In a toy launcher, three of these, 120° apart, each hold a dart against a 6 N spring until a cam in the centre pushes them outward. From the launcher's axis: the dart's axis lies at 8 mm; the dart is 4 mm thick, with a groove 2.7 mm in diameter and 2.7 mm long. The cam's hub has a radius of 2.2 mm and its nose reaches 4.3 mm. Two plates leave a gap of 3 mm for the latch. On one stand guides 7.3 mm apart, from 5 to 10.2 mm out, and the seat of a return spring at 14.9 mm. That spring is 2.2 mm across and gives 0.7 N at a length of 3.9 mm. The need is 300,000 a year, and no grease may reach the darts.

The cam pushes outward, so the latch has to hold the dart from its far side. It is a flat slide with an eye round the dart. At rest the eye's outer edge lies 9.4 mm from the axis, 0.6 mm inside the dart's surface.

The foot starts at 3 mm, clear of the hub, and the nose lifts it by 1.3 mm. The edge then stands at 10.7 mm, 0.7 mm clear of the dart. The eye is 4.4 mm wide and 5.4 mm long, so the dart passes on all sides.

The slide is 7 mm wide between the guides. Two ears behind them rest on the guides' ends and set the inner stop. A notch 2.5 mm wide keeps the spring in place and gives it its 3.9 mm.

Acetal slides dry. At 2.4 mm the latch fits both the groove and the gap, and a flat outline moulds without side cores.

CAD program (FreeCAD, mm):

```python
"""Latch. It slides along X; with its ears on the ends of the guides, the outer edge of its eye lies in the dart's groove."""

import FreeCAD as App
import Part
from FreeCAD import Vector

RIB = 1.2


def both_sides(half):
    """An outline from its half at +Y."""
    return (*half, *((x, -y) for x, y in reversed(half) if y))


BORE_R = 8
GROOVE_D = 2.8
LATCH = (3, 11, 3.5, 1.3)  # its foot and its back from the axis, half its width, and its lift
LATCH_EARS = 10.2
LATCH_NOTCH = 1.25

foot, back, half, _ = LATCH
outline = both_sides(((foot, half), (LATCH_EARS, half), (LATCH_EARS, half + RIB), (back + 1, half + RIB), (back + 1, LATCH_NOTCH), (back, LATCH_NOTCH)))[::-1]
points = [Vector(x, y, 0) for x, y in outline]
latch = Part.Face(Part.makePolygon(points + points[:1])).extrude(Vector(0, 0, 2.4))

eye_x = BORE_R + GROOVE_D / 2 - 2.7
eye_r = 4.4 / 2
x0, x1 = eye_x - 2.7 + eye_r, eye_x + 2.7 - eye_r
eye = Part.Wire([
    Part.LineSegment(Vector(x0, -eye_r, 0), Vector(x1, -eye_r, 0)).toShape(),
    Part.Arc(Vector(x1, -eye_r, 0), Vector(x1 + eye_r, 0, 0), Vector(x1, eye_r, 0)).toShape(),
    Part.LineSegment(Vector(x1, eye_r, 0), Vector(x0, eye_r, 0)).toShape(),
    Part.Arc(Vector(x0, eye_r, 0), Vector(x0 - eye_r, 0, 0), Vector(x0, -eye_r, 0)).toShape(),
])
latch = latch.cut(Part.Face(eye).extrude(Vector(0, 0, 2.4)))

result = latch
Part.show(result)
```
